This shaft carries the magnet rotor of a 4,500 rpm servo motor, and drives a gearbox in front and an encoder behind. z runs rearward from the motor's flange face.

- Output end: 9 mm, z = -20 to 0, with a keyway 3 wide, 14 long and 1.8 deep.
- Front bearing: 12 mm bore, z = 3 to 11, fixed on the shaft both ways; a 1 mm circlip fits in front of it.
- Three cores with 14 mm bores fill z = 28.5 to 103.5, with a 3 mm ring at each end. All are pressed on from behind.
- Rear bearing: 10 mm bore, z = 131.5 to 139.5, pressed on from behind.
- Encoder: hollow shaft of 8 mm, z = 150.3 to 158.3, held by a central M3 screw.
- Peak torque: 4.09 N m.
- Quantity: 3,000 a year.

Cores, rings, rear bearing and encoder go on from the rear, so the diameters step down that way from a 16 mm shoulder: 14.03 for cores and rings, 10.01 for the bearing, 7.99 for the encoder. Between cores and bearing the shaft is 13 mm, which lets the cores pass freely. Ahead of the shoulder come 12.01 mm for the front bearing, with a circlip groove, and the 9 mm end.

C45 is strong enough. Even if only a 7.2 mm core counted beside the keyway, the torque would cause 16 x 4,090 / (π x 7.2³) = 56 MPa.

It is turned against a centre, the keyway is milled, and every seat is ground between centres, so that bearings, magnets and encoder share one axis. The rear end has a 60-degree centre that leads into the M3 thread, 6 mm deep. With a plain front face the shaft could not be held between centres, so that face has a 60-degree centre too, 4.25 mm wide at its mouth, with a 2 mm pilot drilled 4.5 mm deep. The pilot stays 1.7 mm clear of the keyway's floor.

The part in CadQuery (millimetres):

```python
"""Rotor shaft."""

from math import dist, radians, tan
import cadquery as cq

PRESS = 0.02
K5 = 0.01
LEAD, EDGE = 0.5, 0.3  # lead-in chamfer, broken edge
PITCH = {2: 0.4, 2.5: 0.45, 3: 0.5, 4: 0.7, 5: 0.8, 8: 1.25}
TAP_DRILL = {2: 1.6, 2.5: 2.05, 3: 2.5, 4: 3.3, 5: 4.2, 8: 6.8}
DRILL_POINT = 140
DRIVE_BEARING = (12, 28, 8)
TAIL_BEARING = (10, 26, 8)
DRIVE_CLIP = (11.5, 1, 1.8, 3.3)
CLIP_PLAY = 0.1
BODY_END = 35.5
INPUT_L = 25.5
ADAPTER_AT = BODY_END + INPUT_L
ADAPTER_L = 15.5
MOTOR_AT = ADAPTER_AT + ADAPTER_L
MOTOR_SHAFT_D = 9
MOTOR_SHAFT_L = 20
SHIELD_T = 9
DRIVE_BEARING_Z = 3
FRAME_AT, FRAME_L = MOTOR_AT + SHIELD_T, 132.5
STATOR_Z = 19.5
STATOR_AT = FRAME_AT + STATOR_Z
STACK = 25
STACKS = 3
STATOR_L = STACK * STACKS
CORE_BORE = 14
RING_T = 3
MOTOR_KEYWAY, MOTOR_KEYWAY_L, MOTOR_KEYWAY_DEPTH = 3, 14, 1.8  # DIN 6885; a collet takes no key
ROTOR_SHOULDER = 16
ROTOR_WAIST = 13
STUB_D = 8
STUB_SCREW = 3
STUB_THREAD = 6
STUB_CONE = 4.5
CENTRE_MOUTH, CENTRE_PILOT, CENTRE_L = 4.25, 2, 4.5  # in the front face: the seats are ground between centres
REAR_AT = FRAME_AT + FRAME_L
WAVE_H = 2
TETHER_Z = 7.5
TETHER_T = 0.3
ENCODER_AT = REAR_AT + TETHER_Z + TETHER_T
ENCODER_PAD = 1
ENCODER_GRIP = 8
TAIL_BEARING_AT = REAR_AT - WAVE_H - TAIL_BEARING[2]
CORE_Z, TAIL_Z = STATOR_AT - MOTOR_AT, TAIL_BEARING_AT - MOTOR_AT  # along the rotor shaft, from the motor's flange face
STUB_END = ENCODER_AT + ENCODER_PAD + ENCODER_GRIP - MOTOR_AT
ROTOR_OUTSIDE = [(MOTOR_SHAFT_D, -MOTOR_SHAFT_L, LEAD), (MOTOR_SHAFT_D, 0), (DRIVE_BEARING[0] + K5, 0, EDGE),
                 (DRIVE_BEARING[0] + K5, DRIVE_BEARING_Z + DRIVE_BEARING[2]), (ROTOR_SHOULDER, DRIVE_BEARING_Z + DRIVE_BEARING[2], EDGE),
                 (ROTOR_SHOULDER, CORE_Z - RING_T), (CORE_BORE + 1.5 * PRESS, CORE_Z - RING_T),
                 (CORE_BORE + 1.5 * PRESS, CORE_Z + STATOR_L + RING_T + 1, 0.4), (ROTOR_WAIST, CORE_Z + STATOR_L + RING_T + 1), (ROTOR_WAIST, TAIL_Z),
                 (TAIL_BEARING[0] + K5, TAIL_Z), (TAIL_BEARING[0] + K5, TAIL_Z + TAIL_BEARING[2] + 1, LEAD), (STUB_D - K5, TAIL_Z + TAIL_BEARING[2] + 1),
                 (STUB_D - K5, STUB_END, EDGE)]
ROTOR_GROOVE = (DRIVE_CLIP[0], DRIVE_BEARING_Z - DRIVE_CLIP[1] - CLIP_PLAY, DRIVE_CLIP[1] + CLIP_PLAY)


def corners(profile):
    """The (radius, z) points of a closed turned profile, with its chamfers drawn out."""
    plain, points = [(p[0] / 2, p[1]) for p in profile], []
    for k, (r, z) in enumerate(plain):
        if len(profile[k]) == 2:
            points.append((r, z))
            continue
        for other in plain[k - 1], plain[(k + 1) % len(plain)]:
            share = profile[k][2] / dist(other, (r, z))
            points.append((r + (other[0] - r) * share, z + (other[1] - z) * share))
    return points


def turned(outside, inside=None):
    """A turned piece, from its outer and inner profiles, both listed from front to rear."""
    inside = inside or [(0, outside[0][1]), (0, outside[-1][1])]
    return cq.Workplane("XZ").polyline(corners(outside + inside[::-1])).close().revolve(360, (0, 0, 0), (0, 1, 0))


def groove(bottom, z, width):
    """The ring cut by a groove, outward from its bottom."""
    return turned([(bottom + 2, z), (bottom + 2, z + width)], [(bottom, z), (bottom, z + width)])


def drill_depth(size, thread):
    return thread + 2 * PITCH[size]


def blind_hole(d, depth, length=0, major=0):
    """A blind hole from z = 0 downward, with its drill point; the first length of it at a thread's major diameter."""
    mouth = [(major, 0), (major, -length), (d, -length)] if major else [(d, 0)]
    return turned([(0, 0), *mouth, (d, -depth)], [(0, -depth - d / 2 / tan(radians(DRILL_POINT / 2)))])


def tapped_hole(size, thread):
    return blind_hole(TAP_DRILL[size], drill_depth(size, thread), thread, size)


keyway = (
    cq.Workplane("YZ", origin=(MOTOR_KEYWAY_DEPTH - MOTOR_SHAFT_D / 2, 0, -MOTOR_SHAFT_L / 2))
    .slot2D(MOTOR_KEYWAY_L, MOTOR_KEYWAY, 90)
    .extrude(-MOTOR_KEYWAY)
)
centre = (
    blind_hole(CENTRE_PILOT, CENTRE_L)
    .rotate((0, 0, 0), (1, 0, 0), 180)  # turned to enter the front face
    .translate((0, 0, -MOTOR_SHAFT_L))
)

shaft = (
    turned(ROTOR_OUTSIDE)
    .cut(groove(*ROTOR_GROOVE))
    .cut(keyway)
    .cut(tapped_hole(STUB_SCREW, STUB_THREAD).translate((0, 0, STUB_END)))
    .faces(">Z").workplane(origin=(0, 0, STUB_END))
    .cskHole(TAP_DRILL[STUB_SCREW], STUB_CONE, 60, STUB_THREAD)
    .cut(centre)
    .faces("<Z").workplane(origin=(0, 0, -MOTOR_SHAFT_L))
    .cskHole(CENTRE_PILOT, CENTRE_MOUTH, 60, 1)
)

result = shaft
```
